This link of a small robot arm joins two parallel axes 225 mm apart. From the shoulder axis and middle plane (right, rear and up positive), a 72 mm reducer ring seats at +19 mm on twelve M4 on a 54 mm circle, and a 65 × 7 mm bearing runs centred at −38, between fork faces at −43 and +38; at the elbow an 80 mm reducer flange seats at +60 on ten M3 on a 72 mm circle, beside an 84 mm wide housing; a 50 mm square motor, its corners rounded to 57 mm across, 90 mm long, faces +60 at (11, 104) and drives the elbow by belt, under a cover at +76. A separate left cheek joins at −28 by M5 at (−5, 62), (36, 63), (4, 135.3), (18, 135.3) and 4 mm dowels at (15, 61), (11, 135.5); a 16 mm rubber buffer on an M5 at (21, 162), on the right cheek's inner face at +43, stops the elbow, and rubber dampers on the shoulder's fork stop the neck at (−20, 66) in front and (46.5, 62) behind; a harness passes inside, the forearm folds down in front, torques peak at 107 Nm (shoulder), 70 Nm (elbow) and 127 Nm sideways, and 3,000 are needed yearly.

Torque, motor and harness all share this link, so it is a closed hollow section: a barrel at the shoulder, a neck, a cross tube for the motor and one cheek. Those hollows are undercut, which leads to A356, gravity die cast over a sand core, with barrel walls of 4 mm.

The neck is cranked to the rear and the cross tube is flat in front, where the forearm folds down to it. The tube is 65 mm inside, so the motor slides in from the left; slots let it move 1.5 mm either way to tighten the belt.

Reducer forces enter through thicker places: a 6 mm deck at the shoulder and a 5 mm wall at the elbow. The left side stays open above the neck, so that reducer and housing can be put in before the cheek closes it.

The bearing's seat is 8 mm deep for a 7 mm ring. The ring can slide, and only the reducer sets the link's place sideways.

CAD program (build123d, mm):

```python
"""Lower arm."""

import math
from functools import cache
from typing import NamedTuple
from build123d import *

ARM_L = 225
WALL = 4  # cast links
STOCK = 1.2  # on cast faces that are machined
SPOT = 0.5  # depth of a spot face
DRAFT = 0.012  # a side, for each mm along the pull
LEAD_IN = 0.5
TRAVEL = 1.5  # a motor slides this far each way to tighten its belt
PITCH = {2: 0.4, 2.5: 0.45, 3: 0.5, 4: 0.7, 5: 0.8, 12: 1}
CLEARANCE = {2: 2.4, 2.5: 2.9, 3: 3.4, 4: 4.5, 5: 5.5}
WASHER = {3: (3.2, 7, 0.5), 4: (4.3, 9, 0.8)}  # ISO 7089: bore, outside, thickness
MARK_W, MARK_L = 3, 5  # zero marks
DRILL_POINT = math.tan(math.radians(20))


def sign(up):
    return -1 if up[0] == "-" else 1


def spot(axis, u, v, level):
    return Vector({"x": (level, u, v), "y": (u, level, v), "z": (u, v, level)}[axis[-1]])


def facing(up, at, level, across=(1, 0)):
    """The place whose z points along up and whose x points along across."""
    return Plane(spot(up, *at, level), spot(up, *across, 0), spot(up, 0, 0, sign(up))).location


def rect(u0, u1, v0, v1, r):
    return [(u0 + r, v0 + r, r), (u1 - r, v0 + r, r), (u1 - r, v1 - r, r), (u0 + r, v1 - r, r)]


def polar(at, r, angle):
    return at[0] + r * math.cos(math.radians(angle)), at[1] + r * math.sin(math.radians(angle))


def ring(pcd, count, first=0, at=(0, 0)):
    return [polar(at, pcd / 2, first + 360 * k / count) for k in range(count)]


def arcs(chain, inset=0):
    """Start, middle and end of each arc of a chain; straight tangents join them."""
    ways = [math.degrees(math.atan2(b[1] - a[1], b[0] - a[0]) - math.acos((a[2] - b[2]) / math.dist(a[:2], b[:2])))
        for a, b in zip(chain, chain[1:] + chain[:1])]
    found = []
    for k, (u, v, r) in enumerate(chain):
        sweep = (ways[k] - ways[k - 1]) % 360 - 360 * (r < 0)
        found.append([polar((u, v), r - inset, ways[k - 1] + sweep * part) for part in (0, 0.5, 1)])
    return found


def outline(chain, axis="z", level=0, inset=0):
    bows = [[spot(axis, *p, level) for p in arc] for arc in arcs(chain, inset)]
    return Wire([edge for a, b in zip(bows, bows[1:] + bows[:1]) for edge in (Edge.make_three_point_arc(*a), Edge.make_line(a[2], b[0]))])


def prism(chain, axis, *levels, rounds=()):
    """A chain drawn through levels, each a number or (level, inset); rounds lists (level, edge radius)."""
    body = Solid.make_loft([outline(chain, axis, *(h if isinstance(h, tuple) else (h,))) for h in levels], ruled=True)
    for level, r in rounds:
        body = body.fillet(r, body.edges().filter_by_position(Axis((0, 0, 0), spot(axis, 0, 0, 1)), level - 0.01, level + 0.01))
    return body


def drafted(chain, y0, y1, inset=0, rounds=()):
    """A chain drawn along y, widest at the parting y = 0."""
    levels = sorted({y0, y1, 0} if y0 < 0 < y1 else {y0, y1})
    return prism(chain, "y", *[(y, inset + DRAFT * abs(y)) for y in levels], rounds=rounds)


def turned(axis, profile, at=(0, 0)):
    """A closed profile of (r, level) or (r, level, corner radius) revolved about an axis through at."""
    corners = [spot(axis, at[0] + p[0], at[1], p[1]) for p in profile]
    face = Face(Wire.make_polygon(corners))
    for p, corner in zip(profile, corners):
        if len(p) > 2:
            face = face.fillet_2d(p[2], [face.vertices().sort_by_distance(corner)[0]])
    return Solid.revolve(face, 360, Axis(spot(axis, *at, 0), spot(axis, 0, 0, 1)))


def stepped(axis, *steps, at=(0, 0)):
    """A stepped round from level, diameter, level, diameter, ..., level."""
    walls = [(d / 2, h) for k, d in enumerate(steps[1::2]) for h in (steps[2 * k], steps[2 * k + 2])]
    return turned(axis, [(0, steps[0]), *walls, (0, steps[-1])], at)


def block(x0, x1, y0, y1, z0, z1):
    (x0, x1), (y0, y1), (z0, z1) = sorted((x0, x1)), sorted((y0, y1)), sorted((z0, z1))
    return Solid.make_box(x1 - x0, y1 - y0, z1 - z0, Plane((x0, y0, z0)))


def bow(axis, at, r, first, last, width, level, other):
    """A curved slot about at, whose round ends have their centres at the angles first and last."""
    sides = [[polar(at, r + way * width / 2, angle) for angle in (first, (first + last) / 2, last)] for way in (1, -1)]
    ends = [[polar(polar(at, r, angle), width / 2, angle + way * turn) for turn in (0, 90, 180)] for angle, way in ((first, -1), (last, 1))]
    rim = Wire([Edge.make_three_point_arc(*[spot(axis, *p, level) for p in arc]) for arc in sides + ends])
    return Solid.extrude(Face(rim), spot(axis, 0, 0, other - level))


def bosses(points, r, axis, *levels, spine, flare=2):
    """Screw bosses, each tied by a rib to the wall that lies away from the line spine."""
    (u0, v0), (u1, v1) = spine
    found = []
    for u, v in points:
        t = min(max(((u - u0) * (u1 - u0) + (v - v0) * (v1 - v0)) / math.dist(*spine) ** 2, 0), 1)
        away = math.degrees(math.atan2(v - v0 - t * (v1 - v0), u - u0 - t * (u1 - u0)))
        found.append(prism([(u, v, r), (*polar((u, v), 26, away), r + flare)], axis, *levels))
    return found


def flowing(rows, wall=0):
    """A smooth body up z through rows (z, x0, x1, half width, fullness), with draft from y = 0."""
    sections = []
    for z, x0, x1, half, full in rows:
        mid, long, wide = (x0 + x1) / 2, (x1 - x0) / 2 - wall, half - wall
        halves = []
        for side in (1, -1):
            points = []
            for k in range(13):
                c, s = math.cos(k * math.pi / 12), math.sin(k * math.pi / 12)
                r = (abs(c) ** full + abs(s) ** full) ** (-1 / full)
                points.append(Vector(mid + side * (long - 2 * DRAFT * wide * r * s) * r * c, side * wide * r * s, z))
            ways = [Vector(-2 * DRAFT * side, way * side, 0) * (wide * math.pi / 12) for way in (1, -1)]
            halves.append(Edge.make_spline(points, ways, parameters=list(range(13)), scale=False))
        sections.append(Wire(halves))
    return Solid.make_loft(sections)


class Cut(NamedTuple):
    """One machined feature, cut from the side up, between the levels top and floor.
    face and pocket take a chain (with d, an island of that diameter stays at along);
    seat, spigot, bore, spot, drill, ream, tap and slot take centres and a diameter;
    notch takes its inner and outer end and a width; track takes a centre, a width, and as along its radius and end angles."""
    kind: str
    up: str
    top: float
    floor: float
    at: list
    d: float = 0
    along: tuple = (0, 1)


class Bolts(NamedTuple):
    """A pattern of screws whose heads look along up and bear on the level seat; over a slot or a terminal each has a washer."""
    size: float
    length: float
    up: str
    seat: float
    at: list
    standard: str = "ISO4762"
    washer: bool = False

    @property
    def lift(self):
        return WASHER[self.size][2] if self.washer else 0

    def clear(self, face):
        """Clearance holes, drilled from the mating face."""
        return Cut("drill", flipped(self.up), face, self.seat + sign(self.up), self.at, CLEARANCE[self.size])

    def through(self, face):
        """Clearance holes, drilled from the head's side."""
        return Cut("drill", self.up, self.seat, face - sign(self.up), self.at, CLEARANCE[self.size])

    def sunk(self, top, d):
        return Cut("spot", self.up, top, self.seat, self.at, d)

    def slots(self, face, along):
        return Cut("slot", self.up, self.seat, face - sign(self.up) * 0.5, self.at, CLEARANCE[self.size], along)

    def tapped(self, face):
        return Cut("tap", self.up, face, self.seat - sign(self.up) * (self.length - self.lift + 2 * PITCH[self.size]), self.at, self.size)

    def places(self, frame):
        return [frame * facing(self.up, at, self.seat) for at in self.at]


def flipped(up):
    return ("+" if sign(up) < 0 else "-") + up[1]


def cutters(cut):
    """The solids that a feature takes away."""
    kind, up, top, floor, at, d, along = cut
    s, r = sign(up), d / 2
    if kind in ("face", "pocket"):
        return [prism(at, up, floor, top) - stepped(up, floor, d, top, at=along) if d else prism(at, up, floor, top)]
    if kind == "slot":
        return [prism([(u + way * along[0], v + way * along[1], r) for way in (-TRAVEL, TRAVEL)], up, floor, top) for u, v in at]
    if kind == "notch":
        return [prism([(*end, r) for end in at], up, floor, top)]
    if kind == "track":
        return [bow(up, at[0], *along, d, floor, top)]
    if kind == "spigot":
        profile = [(r, floor), (r + 4, floor), (r + 4, top), (r - LEAD_IN, top), (r, top - s * LEAD_IN)]
    elif kind == "seat":
        profile = [(0, floor), (r, floor), (r, top - s * LEAD_IN), (r + LEAD_IN, top), (0, top)]
    elif kind == "tap":
        core, deep = (d - PITCH[d]) / 2, floor - s * 2 * PITCH[d]
        profile = [(0, deep - s * core * DRILL_POINT), (core, deep), (core, floor), (r, floor), (r, top), (0, top)]
    elif kind == "ream":
        core, deep = round(d - 0.2, 1) / 2, floor - s * 0.6
        profile = [(0, deep - s * core * DRILL_POINT), (core, deep), (core, floor), (r, floor), (r, top), (0, top)]
    elif kind == "drill":
        profile = [(0, floor - s * r * DRILL_POINT), (r, floor), (r, top), (0, top)]
    else:
        profile = [(0, floor), (r, floor), (r, top), (0, top)]
    return [turned(up, profile, centre) for centre in at]


def faced(up, level):
    return Cut("face", up, level + sign(up) * 3 * STOCK, level, rect(-400, 400, -400, 400, 10))


def mark(up, face, centre, r, angle, length=MARK_L):
    """A notch in the rim of a joint's face. The other link has its like; at the axis's zero they are in line and a 3 mm gauge pin lies in both."""
    return Cut("notch", up, face + sign(up), face - sign(up) * length, [polar(centre, r + out, angle) for out in (0, 2 * MARK_W)], MARK_W)


class Motor(NamedTuple):
    watts: int
    frame: float
    length: float
    shaft: float
    reach: float
    pilot: float
    pcd: float
    screw: float
    grams: tuple  # stator, rotor, brake, resolver


class Gear(NamedTuple):
    """A hat-type strain wave unit: ring gear's face at z = 0, flexspline flange's face at z = length."""
    size: int
    ratio: int
    flange_d: float
    flange_t: float
    ring_d: float
    length: float
    flange_holes: tuple  # circle, count, first angle
    ring_holes: tuple
    screw: float
    shaft: float
    hollow: float
    grams: tuple  # flexspline, ring gear, wave generator


MOTOR_200 = Motor(200, 50, 90, 10, 19, 40, 51, 3, (560, 200, 220, 70))
GEAR_2 = Gear(20, 100, 90, 14, 72, 34, (81, 12, 8.5), (54, 12, 15), 4, 14, 0, (560, 600, 190))
GEAR_3 = Gear(17, 100, 80, 14, 62, 26, (72, 10, 17), (52, 16, 11.25), 3, 10, 0, (430, 350, 100))
BIG_BEARING = (50, 65, 7)  # 6810
DOWEL_TIGHT = 3.98
SUPPORT_Y = -43
CHEEK_Y = 53
SWING_BARREL_Y, BARREL_2_R = 38, 49
MARK_2 = (BARREL_2_R, 155)


def motor_seat(motor, at, level, r, spare=0, flare=0):
    """A milled seat along y on which the motor slides up and down; spare, and flare at the lower end, leave room for its corners."""
    wide, high = (motor.frame + 1 + spare) / 2, motor.frame / 2 + TRAVEL
    low, top = (rect(at[0] - half, at[0] + half, at[1] - high, at[1] + high + spare, r) for half in (wide + flare, wide))
    return Cut("pocket", "-y", level - 3, level, low[:2] + top[2:])


BEARING_2_Y = SUPPORT_Y + 1.5
ELBOW, ELBOW_R = (0, ARM_L), 44.5
MOTOR_3_AT, CROSSBAR_R = (11, 104), 37.5
ARM = [(*MOTOR_3_AT, CROSSBAR_R), (*ELBOW, ELBOW_R), (-86, 165, -59.5)]
NECK = [(12, -42, 45, 35, 4), (32, -32, 46, 35, 4), (52, -22, 46.5, 34.5, 4), (72, -20, 46.5, 39, 4), (92, -20, 45, 48, 4)]
CROSSBAR_FRONT, BROW_AT, BROW_R = -20.7, (-2, 116), 18.7  # the crossbar is flat in front, where the forearm folds down to it
ARM_GAP = [(*BROW_AT, -BROW_R), (*MOTOR_3_AT, -CROSSBAR_R + 1.2), (82, 40, 9), (110, 40, 9), (110, 300, 9), (-90, 300, 9), (-90, 79, 9),
    (CROSSBAR_FRONT - 9, 79, 9)]
HARNESS_WAY = rect(-3, 27, 68, 84, 6)  # under motor 3
ARM_SEAM = 76
ARM_CHEEK_Y, ARM_SPLIT_Y, ARM_SPLIT_Z = 43, -28, 55
ARM_SUPPORT_WALL_Y = -ARM_CHEEK_Y - WALL  # in the separate left cheek: the floor of its hollow for the harness
ARM_BARREL_Y = (SUPPORT_Y + 1, SWING_BARREL_Y - 1)
GEAR_2_Y = CHEEK_Y - GEAR_2.length
ARM_DECK_Y, ARM_WALL_Y = GEAR_2_Y - 6, (60, 65)
ARM_SPINE = (MOTOR_3_AT, ELBOW)
ARM_SCREWS = [(13, 73), (41, 135), (39, 193), (28, 250), (-32, 245), (-24, 188), (-20, 130)]
ARM_DOWELS = [(15, 61), (11, 135.5)]
BUFFER_AT = (21, 162)
BUFFER_Y = 33
MARK_3 = (ELBOW_R - 1, 90)
ARM_COVER_BOLTS = {side: Bolts(3, 10, "+y" if side > 0 else "-y", side * (ARM_SEAM + 2), ARM_SCREWS) for side in (-1, 1)}
ARM_BOLTS = Bolts(4, 12, "-y", ARM_DECK_Y + SPOT, ring(*GEAR_2.ring_holes))
GEAR_3_BOLTS = Bolts(3, 12, "+y", ARM_WALL_Y[1] - SPOT, ring(*GEAR_3.flange_holes, ELBOW))
MOTOR_3_BOLTS = Bolts(3, 10, "+y", ARM_WALL_Y[1], ring(MOTOR_200.pcd, 4, 45, MOTOR_3_AT), washer=True)
ROOT_BOLTS = Bolts(5, 16, "-y", -35, [(-5, 62), (36, 63)])
CHEEK_BOLTS = Bolts(5, 25, "-y", ARM_SUPPORT_WALL_Y + 2, [(4, 135.3), (18, 135.3)])
CHEEK_PAD_Z, CHEEK_PAD_END = 131, ARM_SPLIT_Y + 14  # their pad, over motor 3
BUFFER_BOLT = Bolts(5, 16, "-y", BUFFER_Y + 5, [BUFFER_AT])


@cache
def arm_shape():
    """The outside of the lower arm with its separate left cheek, less the covers."""
    with BuildPart() as arm:
        add(drafted(ARM, -ARM_SEAM - STOCK, ARM_SEAM + STOCK))
        add(flowing(NECK))
        add(prism([(*at, 7) for at in ROOT_BOLTS.at] + [(*MOTOR_3_AT, CROSSBAR_R - 5)], "y", -16, (-39, 0.4), rounds=[(-39, 2)]))
    return arm.part


@cache
def arm_gap():
    """The fork's gap over the crossbar, in which the elbow swings."""
    with BuildPart() as gap:
        add(prism(ARM_GAP, "y", -ARM_CHEEK_Y, ARM_CHEEK_Y, rounds=[(-ARM_CHEEK_Y, 6), (ARM_CHEEK_Y, 6)]))
        add(arm_scoops())
        add(block(0, 120, -70, 70, 0, MOTOR_3_AT[1]), mode=Mode.SUBTRACT)
    return gap.part


@cache
def arm_scoops(inset=0):
    """The chamfers on the cheeks' inner edges, front and rear."""
    y = ARM_CHEEK_Y - 7
    with BuildPart() as scoops:
        add([prism([(near, -y + 4, 4), (far, -y - 28, 4), (far, y + 28, 4), (near, y - 4, 4)][::way], "z", (low, inset), (ARM_L - 5, inset))
            for near, far, low, way in ((3, -60, 78, -1), (21, 66, 100, 1))])
        add(prism(ARM_GAP, "y", (-70, inset), (70, inset)), mode=Mode.INTERSECT)
        add(stepped("y", -80, 2 * (ELBOW_R - 0.2 + inset), 80, at=ELBOW), mode=Mode.SUBTRACT)
    return scoops.part


def motor_tube(y0, y1):
    """The crossbar's inside."""
    return stepped("y", y0, 2 * (CROSSBAR_R - 5), y1, at=MOTOR_3_AT) & block(CROSSBAR_FRONT + WALL, 60, y0, y1, 0, ARM_L)


@cache
def arm_skin():
    y0, y1 = ARM_BARREL_Y[0] - STOCK, ARM_BARREL_Y[1] + STOCK
    with BuildPart() as arm:
        add(arm_shape())
        add(block(-100, 100, ARM_SPLIT_Y - STOCK, -100, ARM_SPLIT_Z, 300), mode=Mode.SUBTRACT)
        add(turned("y", [(0, y0), (BARREL_2_R, y0), (BARREL_2_R + 0.5, 0), (BARREL_2_R, y1), (0, y1)]))
    return arm.part


@cache
def arm_room():
    """The barrel, neck, motor tube and belt chamber."""
    inner = 2 * (BARREL_2_R - WALL)
    with BuildPart() as room:
        add(drafted(ARM, ARM_CHEEK_Y + WALL, ARM_SEAM + 4, WALL - 0.5))
        add(arm_scoops(-WALL), mode=Mode.SUBTRACT)
        add(motor_tube(ARM_SPLIT_Y - 4, ARM_WALL_Y[0]))
        add(prism(HARNESS_WAY, "y", ARM_SPLIT_Y - 4, ARM_SPLIT_Y + 9))
        add(flowing(NECK[1:], WALL + 0.5) & block(-50, 50, ARM_SPLIT_Y + WALL, 50, 0, 88))
        add(stepped("y", ARM_DECK_Y, 2 * BARREL_2_R, 50), mode=Mode.SUBTRACT)
        add(stepped("y", 40, 2 * ELBOW_R - 1, ARM_WALL_Y[1], at=ELBOW), mode=Mode.SUBTRACT)
        add(stepped("y", ARM_WALL_Y[0] - STOCK, 2 * CROSSBAR_R, ARM_WALL_Y[1], at=MOTOR_3_AT), mode=Mode.SUBTRACT)
        add(stepped("y", 40, 13, ARM_CHEEK_Y + 16.5, at=BUFFER_AT), mode=Mode.SUBTRACT)
        add(bosses(ARM_SCREWS, 4, "y", ARM_WALL_Y[1] - 1, ARM_SEAM + 5, spine=ARM_SPINE, flare=-2), mode=Mode.SUBTRACT)
        add(block(-9, 31, ARM_SPLIT_Y - 5, CHEEK_PAD_END, CHEEK_PAD_Z, 145), mode=Mode.SUBTRACT)
        add(block(-30, 50, ARM_SPLIT_Y - 5, ARM_SPLIT_Y + 8, ARM_SPLIT_Z, 66), mode=Mode.SUBTRACT)
        add(bosses(ROOT_BOLTS.at, 5, "y", ARM_SPLIT_Y - 5, ARM_SPLIT_Y + 15, spine=((15, 50), (15, 70))), mode=Mode.SUBTRACT)
        add(stepped("y", ARM_BARREL_Y[0] - 4, BIG_BEARING[1] - 3, -33, inner, ARM_DECK_Y, 36, GEAR_2_Y + STOCK, GEAR_2.ring_d - 3, GEAR_2_Y + 4, inner,
            ARM_BARREL_Y[1] + 4))
        add(stepped("y", ARM_CHEEK_Y - 2, GEAR_3.flange_d - 3, ARM_WALL_Y[0] - STOCK, 44, ARM_WALL_Y[1] + 1, at=ELBOW))
        add(stepped("y", ARM_WALL_Y[0] - 3, MOTOR_200.pilot + 2 * TRAVEL, ARM_WALL_Y[1] + 1, at=MOTOR_3_AT))
    return room.part


ARM_CUTS = [
    faced("+y", ARM_SEAM),
    ARM_COVER_BOLTS[1].tapped(ARM_SEAM),
    GEAR_3_BOLTS.sunk(ARM_WALL_Y[1] + 1, 6),
    GEAR_3_BOLTS.through(ARM_WALL_Y[0] - STOCK),
    MOTOR_3_BOLTS.slots(ARM_WALL_Y[0] - STOCK, (0, 1)),
    Cut("bore", "+y", ARM_BARREL_Y[1] + 3, ARM_BARREL_Y[1], [(0, 0)], 2 * BARREL_2_R + 2),
    Cut("seat", "+y", GEAR_2_Y + 4, GEAR_2_Y, [(0, 0)], GEAR_2.ring_d),
    ARM_BOLTS.clear(GEAR_2_Y),
    mark("+y", ARM_BARREL_Y[1], (0, 0), *MARK_2),
    faced("-y", ARM_BARREL_Y[0]),
    Cut("seat", "-y", ARM_BARREL_Y[0], BEARING_2_Y + BIG_BEARING[2] + 0.5, [(0, 0)], BIG_BEARING[1]),
    Cut("pocket", "-y", ARM_SPLIT_Y - 3, ARM_SPLIT_Y, rect(-45, 65, ARM_SPLIT_Z, 160, 9)),
    ARM_BOLTS.sunk(ARM_DECK_Y - 1, 7.5),
    ROOT_BOLTS.tapped(ARM_SPLIT_Y),
    CHEEK_BOLTS.tapped(ARM_SPLIT_Y),
    Cut("ream", "-y", ARM_SPLIT_Y, ARM_SPLIT_Y + 6, ARM_DOWELS, DOWEL_TIGHT),
    Cut("seat", "-y", ARM_CHEEK_Y, ARM_WALL_Y[0], [ELBOW], GEAR_3.flange_d),
    motor_seat(MOTOR_200, MOTOR_3_AT, ARM_WALL_Y[0], 13.5),
    BUFFER_BOLT.tapped(ARM_CHEEK_Y),
    mark("-y", ARM_CHEEK_Y, ELBOW, *MARK_3),
]
blank = arm_skin() - arm_gap() - arm_room()
cuts = ARM_CUTS

with BuildPart() as piece:
    add(blank)
    for stage in (("face", "pocket"), ("bore", "spot"), ("seat", "spigot", "slot", "track", "notch"), ("drill", "ream", "tap")):
        if solids := [solid for cut in cuts if cut.kind in stage for solid in cutters(cut)]:
            add(solids, mode=Mode.SUBTRACT)

result = piece.part
```
